In a closed robot hull, a video transmitter gives off 1.8 W and needs a seat that keeps it within 25 K of the air round it. Take the seat's centre as datum, with x to the left and y to the rear. It rests on four posts with M3 threads, 56 mm apart in x and 34 mm in y. The transmitter, 27 mm square, is centred at x -11, y -5 with screw holes on a 20 mm square; its metal shield, 14 x 22 mm, faces down onto the seat and 3 mm below its board.

A 12 x 20 mm receiver, which gives off 0.5 W, goes at x 16, y -6, and an 8 mm wide aerial holder lies across the two rear posts. The hull leaves 47.5 mm to each side and 23 mm to the rear. Twenty a year.

The seat is the heat sink, so it is an aluminium plate, with the shield lying flat on it on thermal paste. At 92 x 44 mm, both faces together have 0.0081 m². Anodised black, such a plate sheds about 12 W/m² for each kelvin by air and radiation, so 1.8 W lifts it 1.8 / (12 x 0.0081) = 19 K. The receiver's 0.5 W can bring that to 2.3 / (12 x 0.0081) = 24 K on paper, to be tested with the receiver and holder covering part of it. A plate of 80 x 42 mm has only 0.0067 m² and would rise 2.3 / (12 x 0.0067) = 29 K, which is 4 K over the limit. Bare metal would radiate far less.

A thickness of 2 mm spreads the heat from the small shield and gives an M2 thread five turns. The transmitter's four holes are therefore tapped in the plate, and no nuts are needed underneath. The outline and the 3.4 mm post holes are laser-cut from 6061-T6 sheet, and the corners are rounded to 4 mm. The depth of 44 mm takes the aerial holder behind the transmitter, with 1 mm of plate to spare. The hull stays 1.5 mm clear at each side and 1 mm at the rear.

The model, in build123d:

```python
"""Radio tray. It is the video transmitter's heat sink."""

from build123d import *

M3_CLEAR = 3.4
TRAY = (92, 44, 2)
TRAY_HOLES = (56, 34)
TRAY_R = 4
VTX_AT = (-11, -5)
VTX_HOLES = 20


def grid(x, y, z, spacing):
    return [Pos(x + i * spacing[0] / 2, y + j * spacing[1] / 2, z) for i in (1, -1) for j in (1, -1)]


VTX_SCREWS = grid(*VTX_AT, TRAY[2], (VTX_HOLES, VTX_HOLES))

with BuildPart() as tray:
    with BuildSketch():
        RectangleRounded(*TRAY[:2], TRAY_R)
        with GridLocations(*TRAY_HOLES, 2, 2):
            Circle(M3_CLEAR / 2, mode=Mode.SUBTRACT)
    extrude(amount=TRAY[2])
    with Locations(*VTX_SCREWS):
        Hole(1)  # M2

result = tray.part
```
